Design the cross-member that ties a delivery robot's two rear castors to its frame. Take the midpoint between the castors as datum, x across and y along. The castors hang below at x ±133, each on an M10 stem 25 mm long, trail by 24 mm and swing within 142 mm circles. Beyond the neck round the stem, their hoods stay 9 mm below the member. Four 16 mm spacers with M6 threads carry the member from below at x ±48, y ±34. Two pillars with M6 threads stand on it at x ±165 and hold up the frame's upper plate. An electronics shelf lies flat on top, held by M4 screws at x ±90, y −38 and −2; screw tips stick out under it in patterns of 130 x 50 and 150 x 78 mm. Two cable clips are held by M4 screws at x ±118, y −37. A castor normally carries 190 N, and up to its 736 N rating on a sill. We build 1,500 a year, for dry indoor use.

Everything joins this member from above or below, so a flat plate does the job: 354 x 96 x 6 mm, laser-cut S355, zinc plated, with no folds.

The worst case is 736 N on one castor that trails outward, with no help from the pillar. The lever to the spacers is 133 + 24 − 48 = 109 mm, so 80.2 N m. Across the two countersinks about 69 mm of width is left, a section modulus of 69 x 6² / 6 = 414 mm³, which gives 194 MPa. S355 has a margin of 1.8.

The spacer screws are countersunk, because the shelf lies flat over their heads. The shelf's and clips' M4 threads are tapped straight into the plate, which saves loose nuts under it. Where screw tips stick out under the shelf, 6.6 mm holes let them in. The castors get 10.5 mm holes and lock nuts on top; the pillars get 6.6 mm holes for screws from below, whose 6 mm heads clear the swinging hoods by 3 mm.

The model, in OpenSCAD:

```openscad
// Castor bridge. Stands on four spacers, and carries the rear castors, the pillars and the electronics shelf.

$fn = 96;
eps = 0.01;

// clearance holes
CLEAR_6 = 6.6;
CLEAR_10 = 10.5;
SINK_6 = 13.44;  // countersink for ISO 10642 screws
PLATE_T = 6;  // thickness
SIDES = [1, -1];  // left, right
ENDS = [-1, 1];  // front, rear
PILLAR_X = 165;
BRIDGE_L = 354;
BRIDGE_W = 96;
BRIDGE_R = 24;
BRIDGE_BOLTS = [96, 68];
CLIP_X = 106;
CLIP_Y = 148;
CLIP_REACH = 12;
CASTOR_X = 133;
CASTOR_Y = 185;
UNIT_BOLTS = [130, 50];
BOARD_BOLTS = [150, 78];
SHELF_EAR_Y = 165;
SHELF_EAR_BOLTS = [180, 36];

// The four corners of a bolt pattern, the front pair first.
function grid(size, x = 0, y = 0) =
    [for (e = ENDS, s = SIDES) [x + s * size[0] / 2, y + e * size[1] / 2]];

EAR_HOLES = grid(SHELF_EAR_BOLTS, y = SHELF_EAR_Y - CASTOR_Y);
CLIP_HOLES = [for (s = SIDES) [s * (CLIP_X + CLIP_REACH), CLIP_Y - CASTOR_Y]];

// Round holes, as a sketch to cut with.
module holes(points, d) {
    for (p = points)
        translate(p)
            circle(d = d);
}

// The hole for an ISO 10642 screw in a plate that lies under z = 0.
module countersink(clear, sink) {
    r = clear / 2;
    head = sink / 2;
    rotate_extrude()
        polygon([
            [0, eps], [head, eps], [head, 0], [r, r - head],
            [r, -PLATE_T - eps], [0, -PLATE_T - eps]
        ]);
}

difference() {
    linear_extrude(PLATE_T)
        difference() {
            offset(r = BRIDGE_R)
                square([BRIDGE_L - 2 * BRIDGE_R, BRIDGE_W - 2 * BRIDGE_R], center = true);
            holes([for (s = SIDES) [s * CASTOR_X, 0]], CLEAR_10);
            holes(concat([for (s = SIDES) [s * PILLAR_X, 0]], grid(UNIT_BOLTS), grid(BOARD_BOLTS)), CLEAR_6);  // with room for the tips under the shelf
            holes(concat(CLIP_HOLES, EAR_HOLES), 4);
        }
    for (p = grid(BRIDGE_BOLTS))
        translate([p[0], p[1], PLATE_T])
            countersink(CLEAR_6, SINK_6);
}
```
